Two small antenna masts on a drone fold down for transport, and each needs a foot on the hub's 2 mm top plate. The plate has two 3.4 mm holes, 21 mm apart along y. The mast's hinge axis is level, parallel to y and 40 mm above the plate, midway between the holes. Its tongue is 8 mm thick with flats 6 mm from the axis, one for upright and one for folded, and takes an M3 cross screw. Mast and antenna weigh about 50 g, centred 120 mm from the hinge. They must stay put at any angle in a 3 g landing, which means 0.18 N m, and be released by hand with a lever on the +y side. Make 60 a year.

I make a fork whose cheeks pinch the tongue, so one screw serves as both hinge and brake. A clamp force of 200 N on two faces, at a friction of 0.2 and a mean radius of 4 mm, holds 0.32 N m against the 0.18 needed.

The fork's slot is 8.3 mm wide in a 14 mm head. A 1.5 mm slit runs on about 10 mm below the slot's floor, so the cheeks can bend inward instead of wedging. The floor itself lies 6.1 mm below the axis and stops the tongue's flats in both positions.

A hexagonal pocket on the -y side keeps the screw's head from turning, so the lever needs no second tool. The stem narrows to 11 x 12 mm halfway up. Its 5 mm foot has nut pockets over the two holes, and screws enter from under the plate.

Pockets, slit and waisted stem would need a complicated mould. At 60 a year I print it in PA12, which also bends without cracking.

The part in FreeCAD (millimetres):

```python
"""Mast base."""

import math

import FreeCAD as App
import Part
from FreeCAD import Vector

CLEAR = {2.5: 2.9, 3: 3.4, 4: 4.5}
NUT_AF, NUT_H = 5.5, 2.4  # ISO 4032 M3
LUG_HALF = 7
LUG_R = 4.5
SLIT = 1.5
MAST_SCREW_Y = 10.5
MAST_PIVOT = 40
MAST_TONGUE = 6
MAST_FORK = 4
UP = Vector(0, 0, 1)
DOWN = Vector(0, 0, -1)
PLUS_Y = Vector(0, 1, 0)
MINUS_Y = Vector(0, -1, 0)


def facing(point, way, across):
    """The place at a point whose z runs that way."""
    return App.Placement(point, App.Rotation(across, way.cross(across), way, "ZXY"))


def rounded(size, radius, z=0):
    x, y = size[0] / 2 - radius, size[1] / 2 - radius
    centres = [(x, y), (-x, y), (-x, -y), (x, -y)]
    arcs = [
        Part.makeCircle(radius, Vector(cx, cy, z), UP, 90 * i, 90 * (i + 1))
        for i, (cx, cy) in enumerate(centres)
    ]
    edges = []
    for i, arc in enumerate(arcs):
        edges.append(Part.makeLine(arcs[i - 1].Vertexes[-1].Point, arc.Vertexes[0].Point))
        edges.append(arc)
    return Part.Wire(edges)


def block(x, y, z):
    """A box between the given ends on each axis."""
    return Part.makeBox(x[1] - x[0], y[1] - y[0], z[1] - z[0], Vector(x[0], y[0], z[0]))


def nut_pocket(place, depth=NUT_H):
    r = (NUT_AF / 2 + 0.1) / math.cos(math.radians(30))
    points = [
        Vector(r * math.cos(math.radians(60 * i)), r * math.sin(math.radians(60 * i)), 0)
        for i in range(6)
    ]
    hexagon = Part.Face(Part.makePolygon(points + points[:1]))
    return hexagon.extrude(Vector(0, 0, depth)).transformed(place.toMatrix())


MAST_EARS = facing(Vector(0, 0, MAST_PIVOT), PLUS_Y, DOWN)
ear = Vector(0, -LUG_HALF, MAST_PIVOT)

base = block((-5, 5), (-MAST_SCREW_Y, MAST_SCREW_Y), (0, 5))
base = base.fuse(Part.makeCylinder(5, 5, Vector(0, MAST_SCREW_Y, 0)))
base = base.fuse(Part.makeCylinder(5, 5, Vector(0, -MAST_SCREW_Y, 0))).removeSplitter()
column = Part.makeLoft(
    [
        rounded((16, 2 * LUG_HALF), 4),
        rounded((11, 12), 3, MAST_PIVOT / 2),
        rounded((2 * LUG_HALF, 2 * LUG_HALF), 1, MAST_PIVOT - 9),
    ],
    True,
    True,
)
base = base.fuse(column)
base = base.fuse(block((-LUG_HALF, LUG_HALF), (-LUG_HALF, LUG_HALF), (MAST_PIVOT - 9, MAST_PIVOT)))
base = base.fuse(Part.makeCylinder(LUG_HALF, 2 * LUG_HALF, ear, PLUS_Y))
base = base.fuse(Part.makeCylinder(LUG_R, NUT_H, ear, MINUS_Y)).removeSplitter()

base = base.cut(nut_pocket(MAST_EARS * App.Placement(Vector(0, 0, -LUG_HALF - NUT_H), App.Rotation())))  # holds the screw's head
base = base.cut(block((-LUG_HALF, LUG_HALF), (-MAST_FORK - 0.15, MAST_FORK + 0.15), (MAST_PIVOT - MAST_TONGUE - 0.1, MAST_PIVOT + LUG_HALF)))
base = base.cut(block((-LUG_HALF, LUG_HALF), (-SLIT / 2, SLIT / 2), (MAST_PIVOT - 16, MAST_PIVOT)))  # lets the lever draw the cheeks together
base = base.cut(Part.makeCylinder(3.2 / 2, 2 * LUG_HALF, ear, PLUS_Y))
for way in (1, -1):
    base = base.cut(Part.makeCylinder(CLEAR[3] / 2, 5, Vector(0, way * MAST_SCREW_Y, 0)))
    base = base.cut(nut_pocket(App.Placement(Vector(0, way * MAST_SCREW_Y, 5 - NUT_H), App.Rotation())))

result = base.removeSplitter()
Part.show(result)
```
